- One resonant chamber in a row that accelerates electrons along its axis.
- It must ring at 2,998 MHz with its end discs in place, and allow a last correction after joining.
- End discs: their faces are 43 mm apart. Each enters the chamber with a round spigot, 73.9 mm across and 1.5 long, and a nose cone from 22 to 14 mm across, 6 high. A 10 mm beam hole runs through the nose, and two 18 mm coupling holes lie opposite each other, 25 mm from the axis.
- Cooling: two straight 8 mm water pipes run parallel to the axis, at x = -31, y = ±31 mm from it.
- Room: a shield with a 106 mm bore surrounds it.
- High vacuum inside for life; pulsed heat on the inner wall.
- 300 a year.

Copper conducts both the wall currents and their heat, and it can be brazed vacuum-tight. The cell is round, so it is turned from thick tube: 104 outside, 43 long.

A plain round cavity for 2,998 MHz would be 76.5 across. The nose cones lower the frequency, and the discs' coupling holes lower it a little more, so the bore shrinks to 70.9, a calculated size. An error of 0.01 shifts it by 2,998 × 0.01 / 70.9 = 0.4 MHz, so each cell is measured cold and skimmed.

For the last correction, two blind 6 mm holes from outside stop 3 mm short of the bore. Their floors are dented after brazing.

A seat of 74 × 1.55 at each end centres a disc with 0.05 for the braze. The pipe holes are 8.1, so the pipes are brazed in along their whole length. About 2.8 mm of copper stays between pipe hole and seat.

CAD program (CadQuery, mm):

```python
"""Accelerator cell."""

import cadquery as cq

CELL_D = 104
CELL_PITCH = 50
CELL_SEAT = 74
CELL_BORES = {"End cell": 71.24, "Accelerator cell": 70.9, "Coupler cell": 70.42, "Buncher cell": 71.08}
DISC_T = 3.5
CELL_SPIGOT = 1.5
TUNER = (6, 3)
BRAZE_GAP = 0.05
WATER_AT = [(-31, v) for v in (-31, 31)]
WATER_PIPE = (8, 1, 283)
SIDES = (1, -1)

CELL_L = CELL_PITCH - 2 * DISC_T
CELL_SEAT_DEPTH = CELL_SPIGOT + BRAZE_GAP


def cavity(body, piece, length):
    """The bore of a cell with a seat at each end, the ways for both water pipes, and two blind holes whose floors are dented to tune it after brazing."""
    seat = cq.Workplane("XY").circle(CELL_SEAT / 2).extrude(CELL_SEAT_DEPTH)
    body = (
        body.cut(cq.Workplane("XY").circle(CELL_BORES[piece] / 2).extrude(length))
        .cut(seat)
        .cut(seat.translate((0, 0, length - CELL_SEAT_DEPTH)))
        .cut(cq.Workplane("XY").pushPoints(WATER_AT).circle((WATER_PIPE[0] + 0.1) / 2).extrude(length))
    )
    for s in SIDES:
        floor = s * (CELL_BORES[piece] / 2 + TUNER[1])
        body = body.cut(
            cq.Workplane("XZ", origin=(0, floor, length / 2)).circle(TUNER[0] / 2).extrude(-s * CELL_D)
        )
    return body


piece = "Accelerator cell"
length = CELL_L

cell = cq.Workplane("XY").circle(CELL_D / 2).extrude(length)
result = cavity(cell, piece, length)
```
